- Keeps water and mud out of a pedal's inner bearing, at the end that faces the crank.
- Datum: the seal's crank-side face; positions run inward along the axis.
- Housing: a 15 mm bore with a step down to about 14 mm at 3.0 mm. A groove, 15.9 mm across, runs from 1.1 to 2.3 mm. The housing's mouth lies at -0.3 mm; it is 16 mm across there and narrows to the 15 mm bore at 0.6 mm.
- Spindle: ground steel, 11 mm across from -1.5 to 1.5 mm, then a ramp down to 10 mm at 3.3 mm. It is pushed in from the crank side after the seal is fitted.
- The spindle turns in the seal at pedalling speed. There is no pressure, only splashing water, grit and grease.
- It must stay put without glue, and go in by hand or with a light press.
- 40,000 a year.

Slow turning, grease and water suit nitrile rubber, compression moulded in two parts that meet away from the lip.

The ring is 3 mm wide, which fills the seat up to its step. Its outside is 15.4 mm, so the 15 mm bore squeezes it by 0.2 mm all round. A round bead, 15.9 mm across, snaps into the groove and holds the ring without glue.

One lip does the sealing. Its free bore is 10.6 mm. Nothing backs the ring from inside, so the housing's squeeze closes the lip to about 10.2 mm, which gives about 0.4 mm of squeeze each side on the 11 mm spindle. It leans toward the crank, so water from outside presses it onto the steel. The lip's edge lies between 0.4 and 1.1 mm, well within the ground length. The spindle's 10 mm end passes it with about 0.1 mm to spare each side before the ramp opens it.

The part in FreeCAD (millimetres):

```python
"""Seal. The lip leans toward the crank, against water.

Drawn from its crank-side face, z inward. SEAL_END and GROOVE_AT count from the pedal's centre instead,
where that face lies at -30.
"""

import math

import FreeCAD as App
import Part
from FreeCAD import Vector

CHAMFER = 0.4
LAND_D = 11
SEAL_W, SEAL_IN, SEAL_OD, SEAL_END, SEAL_SQUEEZE, SEAL_LIP = 3, 13, 15, -27, 0.4, 1.1
GROOVE_D, GROOVE_W, GROOVE_AT = 15.9, 1.2, -28.9  # takes the seal's bead

inside, outside, lip = SEAL_IN / 2, (SEAL_OD + SEAL_SQUEEZE) / 2, (LAND_D - SEAL_SQUEEZE) / 2
bead = GROOVE_AT + GROOVE_W / 2 - SEAL_END + SEAL_W
# half the bead's height where it meets the outside
bead_half = math.sqrt((GROOVE_W / 2) ** 2 - (outside - (GROOVE_D - GROOVE_W) / 2) ** 2)

bead_start = Vector(outside, 0, bead - bead_half)
bead_end = Vector(outside, 0, bead + bead_half)
arc = Part.Arc(bead_start, Vector(GROOVE_D / 2, 0, bead), bead_end).toShape()
outline = Part.makePolygon([
    bead_end,
    Vector(outside, 0, SEAL_W),
    Vector(inside, 0, SEAL_W),
    Vector(inside, 0, SEAL_W - CHAMFER),
    Vector(lip, 0, SEAL_LIP),
    Vector(lip, 0, CHAMFER),
    Vector(inside, 0, SEAL_LIP),
    Vector(inside, 0, 0),
    Vector(outside, 0, 0),
    bead_start,
])
profile = Part.Face(Part.Wire(outline.Edges + [arc]))
seal = profile.revolve(Vector(0, 0, 0), Vector(0, 0, 1), 360)

result = seal
Part.show(result)
```
